- Joins the tilting hood frame of a floor robot to its rear hinge. The hood opens 60°, front end up.
- Datum: the hinge axis, across the robot; "ahead" is toward the front.
- Hood frame: a 25.4 mm square steel tube. Its rear face is 55.3 mm ahead of the axis and its underside 27.4 mm above.
- Fixed frame: a like tube directly below, its top 7.4 mm above the axis. The arm must not touch it in the swing.
- The hood's plastic rim ends 20 mm above the axis. Its inside lies 23 mm ahead of the axis there, and 31 mm ahead at 50 mm up. The axis is outside the hood.
- Pivot: a plastic bush in a 14 mm seat, flange 26 mm across. Two arms share the axis.
- Load per arm: half of a 19 kg hood and two 150 N gas struts, about 245 N.
- 600 a year.

The arm starts inside the hood and ends outside it, so it has to pass under the rim. That gives it a cranked shape, which is no trouble for a laser: flat 6.35 mm S235, welded to the hood's tube and coated with it.

One leg comes down behind the tube, about 20 mm wide, and stays at least 4 mm inside the hood's skin. Below the rim it turns to the rear. The lower limb's top is 13 mm above the axis, which leaves 7 mm under the rim.

The inner corner is cut back, so that what passes the fixed tube stays within a 52 mm radius of the axis; the tube is 55 mm away.

Clear of the eye, the narrowest section is 16.7 mm, in the crank. There 245 N × 40 mm is 9.8 Nm, or about 33 MPa.

The eye's 13 mm radius just backs the bush's flange. The program draws the seat at its finished 14 mm. The laser cuts it at 13.5 mm, and both seats are reamed in line after welding.

CAD program (OpenSCAD, mm):

```openscad
// Hinge arm. Reaches from the hood's rail under the hood's rim to the hinge.
//
// The hinge axis is z; x runs to the rear, and y up. The _Y and _Z values are
// places on the robot: to the rear from its rear axle, and up from the floor.

$fn = 96;

PLATE = 6.35;
BUSH_D = 14;
TUBE = 25.4;
RING_Y = [-940, 190];
RING_Z = 612;
BUFFER_H = 20;
HOOD_RING_Z = RING_Z + TUBE + BUFFER_H;
HINGE_Y = 258;
HINGE_Z = 630;
HINGE_R = 13;

face = RING_Y[1] + TUBE / 2 - HINGE_Y;
low = HOOD_RING_Z - HINGE_Z;

module arm() {
    linear_extrude(height = PLATE)
        difference() {
            union() {
                polygon([
                    [face, low + TUBE - 2],
                    [face, low - 6],
                    [face + 6, low - 12],
                    [face + 14, -HINGE_R],
                    [0, -HINGE_R],
                    [0, HINGE_R],
                    [face + 24, HINGE_R],
                    [face + 20, low + TUBE - 2]
                ]);
                circle(r = HINGE_R);
            }
            circle(d = BUSH_D);
        }
}

arm();
```
